At the end of each closing stroke a circuit breaker's spring rod is stopped by a polyurethane sleeve, 19 mm outside and 10.2 inside, which has to be squeezed evenly from below by a piece on the rod's end. That piece slides in a 21 mm bore, sits where the rod steps from 9.95 mm down to an M8 thread 16 mm long, and is backed by a lock nut 13 mm across flats and 9.2 high. The polyurethane pushes back with up to 6.7 kN (1.9 kN/mm × 3.5 mm) in each of 10,000 closings, indoors; 3,000 a year.

The piece is a plain disc, turned from free-cutting steel and zinc plated.

It is 20.8 mm across, which leaves 0.1 mm all round in the 21 mm bore and still supports the whole face as the polyurethane swells. The hole is 8.1 mm. It passes the thread but not the 9.95 mm shank, so the nut clamps the disc against the rod's shoulder and can be tightened without squeezing the buffer.

Thickness is the one free size. The nut supports the disc only out to 6.5 mm radius, while the buffer presses out to 9.5. About 5 kN lands outside the nut, on average 1.6 mm beyond its edge. At 4 mm thick that gives 5000 × 1.6 / (41 × 4²/6) = 73 MPa. At 2 mm it would be four times as much. With the nut on, 2.8 mm of thread still stands through.

The part in build123d (millimetres):

```python
"""Buffer piston."""

import math
from build123d import *

def polar(r, angle, centre=(0, 0)):
    return centre[0] + r * math.cos(math.radians(angle)), centre[1] + r * math.sin(math.radians(angle))


def heading(a, b):
    return math.degrees(math.atan2(b[1] - a[1], b[0] - a[0]))


SPRING_ROD_THREAD = (8, 16)
SLEEVE_BORE = 21
PISTON_T = 4


def closed(arcs):
    """A face from corners given as (start, middle, end) of an arc, or one point, joined by lines."""
    edges = []
    for arc, following in zip(arcs, arcs[1:] + arcs[:1]):
        if len(arc) == 3:
            edges.append(Edge.make_three_point_arc(*arc))
        if math.dist(arc[-1], following[0]) > 1e-6:
            edges.append(Edge.make_line(arc[-1], following[0]))
    face = Face(Wire(edges))
    return face if face.normal_at().Z > 0 else closed([arc[::-1] for arc in arcs[::-1]])


def rounded(*corners):
    """A polygon of (u, v) or (u, v, radius) corners."""
    arcs = []
    for k, corner in enumerate(corners):
        point, r = corner[:2], sum(corner[2:])
        come, go = heading(corners[k - 1], point), heading(point, corners[(k + 1) % len(corners)])
        bend = (go - come + 180) % 360 - 180
        start = polar(-r * math.tan(math.radians(abs(bend) / 2)), come, point)
        inward = come + math.copysign(90, bend)
        arcs.append([polar(-r, inward + bend * f, polar(r, inward, start)) for f in (0, 0.5, 1)] if r else [point])
    return closed(arcs)


def turned(start, *steps, bore=0, lead=0.3):
    """Revolves (diameter, length) steps about z from start, with a lead-in at both ends."""
    points, z = [], start
    for d, length in steps:
        points += [(d / 2, z), (d / 2, z + length)]
        z += length
    (first, _), (last, _) = points[0], points[-1]
    if lead:
        points = [(first - lead, start), (first, start + lead), *points[1:-1], (last, z - lead), (last - lead, z)]
    revolve(Plane.XZ * rounded((bore / 2, start), *points, (bore / 2, z)), Axis.Z)


outside = SLEEVE_BORE - 0.2
bore = SPRING_ROD_THREAD[0] + 0.1
length = PISTON_T
lead = 0.3

with BuildPart() as part:
    turned(0, (outside, length), bore=bore, lead=lead)

result = part.part
```
